The foam float on our underwater vehicle needs a guard round its edge, against scrapes from pen collars and boat rails.

Datum: vehicle centre, on top of the float's 3 mm aluminium deck; x to starboard, y to the bow. The float is 538 x 732 mm with corners of radius 70. It has four round notches of radius 80, centred at (±189, ±185) and open outboard, with mouths rounded at 30. Its side is upright for the first 20 mm. The deck follows the same outline 8 mm further out and may be drilled and tapped. Thrusters 120 mm across stand in the notches at (±219, ±185).

Bumpers will cover the guard at mid-side, 118 mm long on screws at 0 and ±52 mm, and at the corners, on screws at 0, 45 and 90 degrees. It goes all round, notches included. Sea water and sun; 40 vehicles a year.

HDPE slides along steel and rope, does not corrode and comes as sheet that a router cuts without tooling. It must be the black grade, stabilised with carbon black, because plain HDPE turns brittle in the sun. One closed ring would waste most of a large sheet, so I split it into two equal halves. The second is the first turned by 180 degrees, which makes one part, 80 a year.

The joints lie 26 mm from the middle of each long side, under the bumpers there, with a 1 mm gap. The bumper's screws then hold both halves.

The strip is 7.5 mm wide: it ends flush with the deck and stays 0.5 mm off the foam. In the notches it leaves the thruster at least 12 mm. It is 11 mm thick, so it covers just over half of the float's upright side, and an M3 x 14 screw uses the deck's full 3 mm of thread. The usual sheets are 10 and 12 mm, so the router first faces a 12 mm sheet down to 11. A strip this slender bends easily, so each half has 28 screw holes of 3.4 mm, also round the notches.

The part in FreeCAD (millimetres):

```python
"""Edge band."""

import math
import FreeCAD as App
import Part
from FreeCAD import Vector

CLEAR = {2: 2.4, 2.5: 2.9, 3: 3.4, 4: 4.5, 5: 5.5, 6: 6.6, 8: 9}
SIDES = (-1, 1)
CORNERS = [(-1, -1), (1, -1), (-1, 1), (1, 1)]  # port stern, starboard stern, port bow, starboard bow
FLOAT_W = 269
FLOAT_L = 366
FLOAT_CORNER = 70
NOTCH_X, NOTCH_R, MOUTH_R = 189, 80, 30
BAND_W, BAND_T, BAND_GAP, BAND_JOINT, BAND_PITCH = 8, 11, 0.5, 26, 52
BAND_LINE = (BAND_W + BAND_GAP) / 2
VERTICAL_Y = 185


def polar(radius, angle, x=0, y=0):
    return x + radius * math.cos(math.radians(angle)), y + radius * math.sin(math.radians(angle))


def mirrored(points):
    """The points with their images in both centre lines."""
    return list(dict.fromkeys((sx * x + 0, sy * y + 0) for x, y in points for sx, sy in CORNERS))


CORNER_CENTRE = (FLOAT_W - FLOAT_CORNER, FLOAT_L - FLOAT_CORNER)
BUMPER_SCREWS = mirrored([
    *((k * BAND_PITCH, FLOAT_L + BAND_LINE) for k in (0, 1)),
    *((FLOAT_W + BAND_LINE, k * BAND_PITCH) for k in (0, 1)),
    *(polar(FLOAT_CORNER + BAND_LINE, a, *CORNER_CENTRE) for a in (0, 45, 90)),
])
BAND_SCREWS = mirrored([
    *((k * BAND_PITCH, FLOAT_L + BAND_LINE) for k in (2, 3)),
    *(polar(MOUTH_R + BAND_LINE, -s * 55, FLOAT_W - MOUTH_R, VERTICAL_Y + s * (NOTCH_R + MOUTH_R)) for s in SIDES),
    *(polar(NOTCH_R - BAND_LINE, a, NOTCH_X, VERTICAL_Y) for a in (100, 153, 207, 260)),
])


def plan(grow, right, left):
    """The float's edge seen from above, with a notch for each vertical thruster: its joints and the arcs between them."""
    mouth_x, mouth_y = FLOAT_W - MOUTH_R, NOTCH_R + MOUTH_R
    # centre, radius, start, middle and end angle
    arcs = [
        ((mouth_x, VERTICAL_Y - mouth_y), MOUTH_R + grow, (0, 45, 90)),
        ((NOTCH_X, VERTICAL_Y), NOTCH_R - grow, (270, 180, 90)),
        ((mouth_x, VERTICAL_Y + mouth_y), MOUTH_R + grow, (-90, -45, 0)),
        (CORNER_CENTRE, FLOAT_CORNER + grow, (0, 45, 90)),
    ]
    starboard = [[Vector(*polar(radius, a, *centre), 0) for a in angles] for centre, radius, angles in arcs]
    port = [[Vector(-p.x, p.y, 0) for p in reversed(points)] for points in reversed(starboard)]
    return [[Vector(FLOAT_W + grow, right, 0)], *starboard, *port, [Vector(-FLOAT_W - grow, left, 0)]]


def band_section():
    """Half the band; its joints lie under the side bumpers."""
    right, left = BAND_JOINT + BAND_GAP, BAND_GAP - BAND_JOINT
    outer = plan(BAND_W, right, left)
    inner = [points[::-1] for points in reversed(plan(BAND_GAP, right, left))]
    edges = []
    last = inner[-1][-1]
    for points in outer + inner:
        edges.append(Part.LineSegment(last, points[0]).toShape())
        if len(points) == 3:
            edges.append(Part.Arc(*points).toShape())
        last = points[-1]
    return Part.Face(Part.Wire(edges))


BAND_HOLES = [(x, y) for x, y in BUMPER_SCREWS + BAND_SCREWS if y > math.copysign(BAND_JOINT, x)]

band = band_section().extrude(Vector(0, 0, BAND_T))
holes = [Part.makeCylinder(CLEAR[3] / 2, BAND_T + 2, Vector(x, y, -1)) for x, y in BAND_HOLES]

result = band.cut(holes)
Part.show(result)
```
